Design the open box that carries a 3.5-inch drive in and out of a bay, 20,000 a year. x is from the middle, y from the bay's front face, z from the carrier's mid-height.

It slides between walls at x ±55.4 on runners at z -14.05, which reach in to x ±50.5; guides overhead are at z 14.65. A front panel ends at y 22, its last 2 mm only 108 mm wide. It brings two M3 screws at x ±32, z 0, and has thirty 4.3 mm square air holes, ten by three at 5.5 mm pitch about its middle. A snap-in latch, 11 x 7 mm and 8.2 mm high over its snaps, comes through it at x -44.7, z 0, and reaches y 24.3. Behind, all must stay before y 193.5.

The drive is 101.6 x 147 x 26.1 mm, its rear at y 178.1. Its 6-32 bottom holes are at x ±47.6, and 41.3 and either 85.7 or 117.5 mm from that rear. It gives off 8 W; a fan with a 28.4 mm bore draws at x -35, z 0. It must meet its socket centred.

Through the rear come 4 mm pins at x -9.5 and 49, z -7, whose 6 mm hexagons stop the rear wall at y 191.6, and a 38 x 5.6 mm connector at x 20, z 7.5. Its board hangs on M3 posts at (-5, 7.5), (45, 7.5) and (18, -3). A separate cover, 0.6 mm thick, closes the top from inside the side walls; an M3 screw holds it at each side at y 38, z 8.5, and its two tongues sit in the rear wall at z 4.4 to 7.4, against the side walls.

The box is 110.2 mm wide, so it has 0.3 mm of play a side, and 28.1 mm high. It is 1 mm galvanised steel from a progressive die; the brake then folds the side walls. These close over tenons on the end walls, which locks the corners without welds that would burn the zinc.

Six countersunk holes serve both drive patterns. The heads reach x 51.0, over the runners' edges at 50.5, so they must be flush; 100 degree seats sink them within the 1 mm floor.

The drive has 3.3 mm free at each side, which passes air. Near its rear, a dimple 3 mm high in each wall centres it to 0.3 mm.

Air comes in through thirty 4.3 mm square vents and leaves through twenty before the fan. The pin holes are 4.6 mm, for 0.3 mm of play. Other openings pass the latch and the connector, and take pressed-in standoffs. The front panel's screws enter drawn M3 collars, and the cover's side screws are countersunk to clear the rails.

The part in CadQuery (millimetres):

```python
"""Tray. An open box, its corners tenoned."""

import cadquery as cq

SHEET, BEND = 1, 1  # thickness and inside radius
CORNER = SHEET + BEND
M3 = 3
SINK_HOLE = 3.4
SINK_D = 4.8
COLLAR_H = 1
STANDOFF_D = 4.2
CARRIER_W, CARRIER_H, CARRIER_L, PLAY = 110.2, 28.1, 191.3, 0.3  # 0.4 free over the highest drive
TRAY_X, TRAY_Z = CARRIER_W / 2, CARRIER_H / 2
COVER_T = 0.6
COVER_Z = 4.4
COVER_SCREW = (38, 8.5)
TENON_Z, TENON_WEB = (7.5, 11.5), 1.6  # the end walls' tenons in the side walls
TONGUE_Z = (COVER_Z, TENON_Z[0] - 0.1)  # the cover's rear tongues
PANEL_D = 22
PANEL_SCREW_X = 32
VENT, VENT_PITCH, FRONT_VENTS, REAR_VENTS, REAR_VENT_Z = 4.3, 5.5, (10, 3), (5, 4), 1
GRIP_X = -42.7
STRIKER_X = GRIP_X
LATCH_W = 11
LATCH_H = 7
LATCH_X = STRIKER_X - 2
DRIVE_W = 101.6
DRIVE_END = 178.1
DRIVE_SCREW_X, DRIVE_SCREW_Y = 95.25 / 2, [DRIVE_END - 41.28 - step for step in (0, 76.2, 44.45)]
DRIVE_SINK = (6.8, 5.1, 100)
LOCATOR_Y, LOCATOR_Z, LOCATOR_D, LOCATOR_H = 168, -2, 3.5, TRAY_X - SHEET - DRIVE_W / 2 - PLAY
POST_X = (-9.5, 49)
GUIDE_Z = -7
DOCK_X = 20
DOCK_Z = 7.5
DOCK_L = 38
DOCK_H = 5.6
CARD_SCREWS = [(DOCK_X - 25, DOCK_Z), (DOCK_X + 25, DOCK_Z), (18, -3)]  # one at each end of the docking socket, one by the drive's
GUIDE_D = 4
FAN_X = -35
SIDES = (-1, 1)


def across(y):
    """Workplane (x, z) at depth y; it faces the front."""
    return cq.Workplane("XZ", origin=(0, y, 0))


def folded(plane, left, right):
    """The section of a bent sheet, a channel between these outer faces."""
    return (
        plane.moveTo(left, TRAY_Z)
        .lineTo(left, CORNER - TRAY_Z)
        .tangentArcPoint((CORNER, -CORNER))
        .lineTo(right - CORNER, -TRAY_Z)
        .tangentArcPoint((CORNER, CORNER))
        .lineTo(right, TRAY_Z)
        .lineTo(right - SHEET, TRAY_Z)
        .lineTo(right - SHEET, CORNER - TRAY_Z)
        .tangentArcPoint((-BEND, -BEND))
        .lineTo(left + CORNER, SHEET - TRAY_Z)
        .tangentArcPoint((-BEND, BEND))
        .lineTo(left + SHEET, TRAY_Z)
        .close()
    )


def rounded(width, height, r):
    """A rectangle with corner radius r."""
    return cq.Sketch().rect(width, height).vertices().fillet(r)


def vents(plane, x, z, counts):
    return plane.center(x, z).rarray(VENT_PITCH, VENT_PITCH, *counts).placeSketch(rounded(VENT, VENT, 0.5))


x, front, rear = TRAY_X - SHEET / 2, PANEL_D + SHEET / 2, CARRIER_L - SHEET / 2
neck = CORNER + SHEET / 2
tray = folded(across(PANEL_D + neck), -TRAY_X, TRAY_X).extrude(PANEL_D + 2 * neck - CARRIER_L)
tray = tray.union(folded(cq.Workplane("YZ"), PANEL_D, CARRIER_L).extrude(TRAY_X - neck, both=True))

# the walls widen above the corner reliefs; the side walls reach past the end walls, and are slotted for their tenons
low, nose, tail, chin = neck - TRAY_Z, PANEL_D - TENON_WEB, CARRIER_L + TENON_WEB, TENON_Z[0] - TENON_WEB
tenon_h, tenon_mid = TENON_Z[1] - TENON_Z[0], sum(TENON_Z) / 2
side = (
    cq.Workplane("YZ", origin=(TRAY_X - SHEET, 0, 0))
    .polyline([
        (PANEL_D, low), (CARRIER_L, low), (tail, low + TENON_WEB), (tail, TRAY_Z - 1),
        (tail - 1, TRAY_Z), (nose, TRAY_Z), (nose, chin), (PANEL_D, chin),
    ])
    .close()
    .extrude(SHEET)
)
slots = (
    cq.Workplane("YZ", origin=(TRAY_X - SHEET, 0, 0))
    .pushPoints([(front, tenon_mid), (rear, tenon_mid)])
    .placeSketch(rounded(SHEET + 0.2, tenon_h + 0.4, 0.3))
    .extrude(SHEET)
)
side = side.cut(slots)
tray = tray.union(side).union(side.mirror("YZ"))
for y in (front, rear):
    wall = cq.Workplane("XY", origin=(0, y, (low + TRAY_Z) / 2)).box(2 * x - SHEET - 0.4, SHEET, TRAY_Z - low)
    tenons = cq.Workplane("XY", origin=(0, y, tenon_mid)).box(CARRIER_W - 0.2, SHEET, tenon_h)
    tray = tray.union(wall.union(tenons))

# front wall
tray = tray.cut(vents(across(PANEL_D), 0, 0, FRONT_VENTS).extrude(-SHEET))
tray = tray.cut(
    across(PANEL_D).center(LATCH_X, 0).placeSketch(rounded(LATCH_W + 1, LATCH_H + 2, 1)).extrude(-SHEET)
)

# rear wall
tray = tray.cut(vents(across(CARRIER_L), FAN_X, REAR_VENT_Z, REAR_VENTS).extrude(SHEET))
tray = tray.cut(
    across(CARRIER_L).center(DOCK_X, DOCK_Z).placeSketch(rounded(DOCK_L + 0.5, DOCK_H + 0.5, 0.5)).extrude(SHEET)
)
notch_w, notch_z = COVER_T + 0.3, (TONGUE_Z[0] - 0.1, TENON_Z[0])
tray = tray.cut(  # notches for the cover's tongues
    across(CARRIER_L)
    .pushPoints([(s * (x - SHEET / 2 - notch_w / 2), sum(notch_z) / 2) for s in SIDES])
    .rect(notch_w, notch_z[1] - notch_z[0])
    .extrude(SHEET)
)
tray = tray.cut(
    across(CARRIER_L).pushPoints([(post, GUIDE_Z) for post in POST_X]).circle(GUIDE_D / 2 + PLAY).extrude(SHEET)
)
tray = tray.cut(across(CARRIER_L).pushPoints(CARD_SCREWS).circle(STANDOFF_D / 2).extrude(SHEET))

# dimples: they centre the drive before its socket
for s in SIDES:
    outer, inner = [
        cq.Solid.makeCone(
            LOCATOR_D / 2 + LOCATOR_H, LOCATOR_D / 2, LOCATOR_H,
            cq.Vector(s * base, LOCATOR_Y, LOCATOR_Z), cq.Vector(-s, 0, 0),
        )
        for base in (TRAY_X - SHEET, TRAY_X)
    ]
    tray = tray.union(cq.Workplane(obj=outer)).cut(cq.Workplane(obj=inner))

# drawn collars, tapped M3
taps = across(PANEL_D + SHEET).pushPoints([(s * PANEL_SCREW_X, 0) for s in SIDES])
tray = tray.union(taps.circle((M3 + SHEET) / 2).extrude(-COLLAR_H, combine=False))
tray = tray.cut(taps.circle(M3 / 2).extrude(max(SHEET, COLLAR_H), both=True, combine=False))

# countersinks for the cover's screws and the drive's
for s in SIDES:
    seat = cq.Workplane(cq.Plane((s * TRAY_X, *COVER_SCREW), (0, 1, 0), (s, 0, 0)))
    tray = tray.copyWorkplane(seat).cskHole(SINK_HOLE, SINK_D, 90, depth=SHEET)
drive_head, drive_hole, drive_cone = DRIVE_SINK
tray = (
    tray.copyWorkplane(cq.Workplane("YX", origin=(0, 0, -TRAY_Z)))
    .pushPoints([(y, s * DRIVE_SCREW_X) for y in DRIVE_SCREW_Y for s in SIDES])
    .cskHole(drive_hole, drive_head, drive_cone, depth=SHEET)
)

result = tray
```
